Carries the bearing at the floating end of a ball screw and fixes it to a machine's end plate. Datum: the plate's rear face and the axis of its bore.

- Plate: sharp-edged 34 H7 bore, at least 10 mm deep. The pilot must pass a 34 g6 ring gauge and the part must seat flat.
- Fixing: four M4 threads on a 42 mm circle, at 45° to the sides of the space behind. Socket heads are 7 mm across and 4 mm high.
- Bearing: outer ring 26 mm (0 to -0.009), 8 mm wide, 0.5 mm chamfers. The screw holds its middle 0.5 mm inside the plate and slides it 2.7 mm each way; it must stay fully housed. The 16 mm screw comes in from the plate's front, and its 10 mm end reaches up to 9.2 mm behind the plate, through a hole in the cover there.
- Load: 300 N radial running, 1.5 kN at rest.
- Room: 48 mm square and 8 mm deep behind the plate, heads included; nothing beyond the plate's front.
- Up to 60 °C, dust, a year's storage without rust.
- 6,000 a year. The lathe holds IT7; grinding time is scarce.

The bearing needs 8 + 2 × 2.7 = 13.4 mm of bore. I give it 15 mm: an 8 mm boss in the plate and a 7 mm flange behind. The screw positions the bearing, so the 26 H7 bore runs straight through with no stop.

C45 steel keeps the sliding fit when warm. The part is turned from bar, with bore, boss and seating face cut in one chucking. Only the boss is ground, since g6 is beyond the lathe. Black oxide and oil resist rust without upsetting the fits.

A relief at the boss root clears the plate's sharp edge and gives the wheel its run-out. It leaves a 3.7 mm wall, where 1.5 kN makes only 4.4 MPa of average shear.

Counterbores 8 mm across and 4 mm deep sink the heads and leave 3 mm under them. They reach a 50 mm diameter, too wide for a round flange in the 48 mm space, so the 52 mm rim gets four flats at 42 mm.

The part in build123d (millimetres):

```python
"""Housing, with Z = 0 on the flange's back. The plate's rear face lies at Z = FLANGE_T, and the boss points along +Z into the plate."""

from build123d import *

BEARING_D = 26
LENGTH = 15
FLANGE_T = 7
FLANGE_W = 42
FLANGE_D = 52
BOSS_D = 34 - 0.017  # middle of 34 g6 (ISO 286), for an end plate bored 34 H7
BORE_D = BEARING_D + 0.01  # middle of 26 H7 (ISO 286): the outer ring slides in it
BOSS_ROUND = 0.5
CHAMFER = 0.4  # mouths of the bore and the bolt holes
EDGE_BREAK = 0.2  # both sides of the flange
RELIEF_W = 1.4
RELIEF_R = 0.5
RELIEF_NECK = 0.3  # into the boss, for the grinding wheel's run-out
RELIEF_DEPTH = 0.08  # into the seating face, as far as a round insert clears
BOLTS = 4
BOLT_CIRCLE = 42
BOLT_ANGLE = 45
HOLE_D = 4.5  # M4 clearance (ISO 273)
CBORE_D = 8  # for ISO 4762 M4 heads
CBORE_DEPTH = 4
UPWARD = (Align.CENTER, Align.CENTER, Align.MIN)

with BuildPart() as housing:
    # Flange: a turned disc with four flats
    with BuildSketch():
        Circle(FLANGE_D / 2)
        Rectangle(FLANGE_W, FLANGE_W, mode=Mode.INTERSECT)
    extrude(amount=FLANGE_T)
    chamfer(housing.edges().filter_by(Plane.XY), EDGE_BREAK)

    # Pilot boss
    Cylinder(BOSS_D / 2, LENGTH, align=UPWARD)
    fillet(housing.edges().sort_by(Axis.Z)[-1], BOSS_ROUND)

    # Relief at the boss root: it takes the whole corner out, so that an end plate with a sharp bore seats flat
    with BuildSketch(Plane.XZ):
        with Locations((BOSS_D / 2 - RELIEF_NECK, FLANGE_T - RELIEF_DEPTH)):
            SlotOverall(RELIEF_W, 2 * RELIEF_R, align=Align.MIN)
            with Locations((RELIEF_R, RELIEF_R)):
                Rectangle(RELIEF_W, 2 * RELIEF_R, rotation=45, align=(Align.MIN, Align.CENTER))
    revolve(axis=Axis.Z, mode=Mode.SUBTRACT)

    # Plain through bore with no stop for the bearing
    Hole(BORE_D / 2)
    chamfer(housing.edges(Select.LAST).filter_by(GeomType.CIRCLE), CHAMFER)

    # Bolt holes, chamfered on the seating face
    with Locations((0, 0, FLANGE_T)), PolarLocations(BOLT_CIRCLE / 2, BOLTS, BOLT_ANGLE):
        CounterSinkHole(HOLE_D / 2, HOLE_D / 2 + CHAMFER, counter_sink_angle=90)

    # Counterbores in the back
    with PolarLocations(BOLT_CIRCLE / 2, BOLTS, BOLT_ANGLE):
        Cylinder(CBORE_D / 2, CBORE_DEPTH, align=UPWARD, mode=Mode.SUBTRACT)
        Cone(CBORE_D / 2 + EDGE_BREAK, CBORE_D / 2, EDGE_BREAK, align=UPWARD, mode=Mode.SUBTRACT)

result = housing.part
```
